- A distance piece on a wheel axle. One sits between two ball bearings, another between the inner bearing and a sprocket; both places take the same piece.
- Datum: the axle's line.
- Axle: 12.01 between the bearings, 11.97 beside the sprocket.
- Bearings: 6001. Inner ring about 17 outside, outer ring from 17.7; only the inner ring may be touched.
- Faces to be held 8 apart in both places.
- Side push from the wheel: up to 140 N, the crawler's whole weight.
- Greasy and dry behind shaft seals, but damp if a seal fails.
- 480 a year.

One size for both places saves a mix-up at the bench, and makes 480 alike. They are turned and parted from 303 stainless bar, which cuts freely and does not rust on to the axle if damp gets in.

The length of 8 mm is given. The outside is 16 mm: it bears on the inner ring and stays 0.85 mm short of the outer one all round.

The bore is 12.1 mm, so the sleeve slides over the tight 12.01 mm journal by hand. It locates nothing radially, so a closer fit would bring nothing. A 0.3 mm chamfer in one end of the bore helps it on.

Under 140 N the chamfered end carries 140 / 74 mm² = 1.9 MPa, so strength sets no limit.

The model, in CadQuery:

```python
"""Axle sleeve."""

import cadquery as cq

SLEEVE_L = 8

# (radius, z) points, revolved about z
result = (
    cq.Workplane("XZ")
    .polyline([(6.35, 0), (8, 0), (8, SLEEVE_L), (6.05, SLEEVE_L), (6.05, 0.3)])
    .close()
    .revolve(360, (0, 0, 0), (0, 1, 0))
)
```
